Sixteen shallow keys make up the row behind the digits on a desk keyboard, which means 3.2 million caps a year. Take the guide's axis as x = y = 0, the typist at +y and the switch plate as z = 0: the pitch field runs from x = −9.5 to 9.5 mm and y = −6.7 to 9.3 mm, less 0.5 mm all round, and the guide is 9.7 x 8.1 mm outside and 7.7 x 6.1 mm inside, ending at z = 14.3 mm, with ledges 2.6 mm wide and up to 1 mm high at x = ±3.25 mm whose undersides lie at z = 7.2 mm. The cap moves 3.5 mm against a rubber dome (top at z = 6.3 mm), rises out of a case top at z = 13 mm, and has to bear 10 N pressed or pulled in indoor use.

The guide stands off centre in the pitch field, so the shape has to bring the finger back over it. The front face leans in by 3.4 mm and the rear by only 1 mm. That leaves a top about 10 mm deep whose middle is 0.1 mm from the axis, and a normal press does not tilt the cap.

The steep rear face also makes room. With the key down, the 1.1 mm rear wall clears the guide by about 0.3 mm.

It is an ABS moulding, 18.05 x 15 mm at the base, with a top dished by about 0.4 mm to centre the finger. An H-section stem slides in the bore. Two sprung arms between its flanges carry barbs that catch under the ledges by about 0.4 mm and form the upper stop. They sit below the skirt, within reach of mould slides. At 3.5 mm the roof meets the guide.

The model, in CadQuery:

```python
"""Function key."""

import cadquery as cq

U = 19.05
DRAFT = 0.6
BOND = 0.4  # how far a rib, boss or stem reaches into the wall that carries it
F_ROW_Y, F_ROW_D = -59.2, 16
GAP = 0.5  # from the cap to the pitch line
SKIRT_Z, ROOF_Z, CAP_TOP = 12, 17.8, 19.8  # heights
CAP_WALL, CAP_LAND = 1.1, 0.6
CAP_CORNER, CAP_EDGE = 1.5, 0.4
SIDE_LEAN, REAR_LEAN, F_LEAN = 2.4, 1, 3.4
DISH = 0.5
TRAVEL = 3.5
STEM_DOWN = 2.5  # the stem's foot with the key pressed home
STEM_W, STEM_D, STEM_FLANGE, STEM_WEB, ARM_T, ARM_W = 7.6, 6, 1.3, 1.5, 2, 1.4
NECK_X = 3.1
NECK_PLAY = 0.3
BARB_H = 1.2
LEDGE_H = 1
LEDGE_W = 2.6
F_STEM_Y = F_ROW_Y - 1.3

# the key's pitch lines, seen from its stem
REAR_Y = F_ROW_Y - F_ROW_D / 2 - F_STEM_Y
FRONT_Y = F_ROW_Y + F_ROW_D / 2 - F_STEM_Y


def cap_plan(z, side, front, rear, corner):
    """A cap's outline at height z, so far inside its pitch lines."""
    y0, y1 = REAR_Y + rear, FRONT_Y - front
    plan = cq.Sketch().rect(U - 2 * side, y1 - y0).vertices().fillet(corner)
    return plan.moved(cq.Location((0, (y0 + y1) / 2, z)))


def cap_body(wall, top_z):
    """A cap's outside, or with a wall the room in it, up to top_z."""
    edge, corner = GAP + wall, CAP_CORNER - wall
    land_z = SKIRT_Z + CAP_LAND
    rise = (top_z - land_z) / (CAP_TOP - land_z)  # the share of the full lean at top_z
    return (
        cq.Workplane("XY")
        .placeSketch(
            cap_plan(SKIRT_Z, edge, edge, edge, corner),
            cap_plan(land_z, edge, edge, edge, corner),
            cap_plan(
                top_z,
                edge + rise * SIDE_LEAN,
                edge + rise * F_LEAN,
                edge + rise * REAR_LEAN,
                corner,
            ),
        )
        .loft(ruled=True)
    )


# the outside, with a dished top
top_w = U - 2 * (GAP + SIDE_LEAN)
radius = (top_w + 1) ** 2 / (8 * DISH)
top_y = (REAR_Y + REAR_LEAN + FRONT_Y - F_LEAN) / 2
dish = (
    cq.Workplane("XZ", origin=(0, top_y, CAP_TOP - DISH + radius))
    .circle(radius)
    .extrude(1.5 * U, both=True)
)
outside = cap_body(0, CAP_TOP).cut(dish).faces(">Z").edges().chamfer(CAP_EDGE)

# An H-section that guides the key, and two spring arms with barbs that keep it in.
foot = STEM_DOWN + TRAVEL
stem_top = ROOF_Z + BOND
stem_h = stem_top - foot
down = cq.Plane(origin=(0, 0, stem_top), xDir=(1, 0, 0), normal=(0, 0, -1))

barbs = (
    cq.Workplane("XZ")
    .polyline([(NECK_X, foot), (NECK_X + 1, foot), (NECK_X + 1, foot + 1.5)])
    .close()
    .extrude(ARM_W, both=True)
    .mirror("YZ", union=True)
)
# the relief above each barb, in which the guide's ledge runs
necks = (
    cq.Workplane("XY", origin=(0, 0, foot + BARB_H))
    .rarray(2 * NECK_X + 1, 1, 2, 1)
    .rect(1, LEDGE_W)
    .extrude(LEDGE_H + TRAVEL + NECK_PLAY)
)
arms = (
    cq.Workplane(down)
    .rarray(STEM_W - ARM_T, 1, 2, 1)
    .rect(ARM_T, ARM_W)
    .extrude(stem_h, taper=DRAFT)
    .cut(barbs)
    .cut(necks)
)
flanges = (
    cq.Workplane(down)
    .rarray(1, STEM_D - STEM_FLANGE, 1, 2)
    .rect(STEM_W, STEM_FLANGE)
    .extrude(stem_h, taper=DRAFT)
)
web = cq.Workplane(down).rect(STEM_WEB, STEM_D - STEM_FLANGE).extrude(stem_h, taper=DRAFT)

result = outside.cut(cap_body(CAP_WALL, ROOF_Z)).union(flanges.union(web)).union(arms)
```
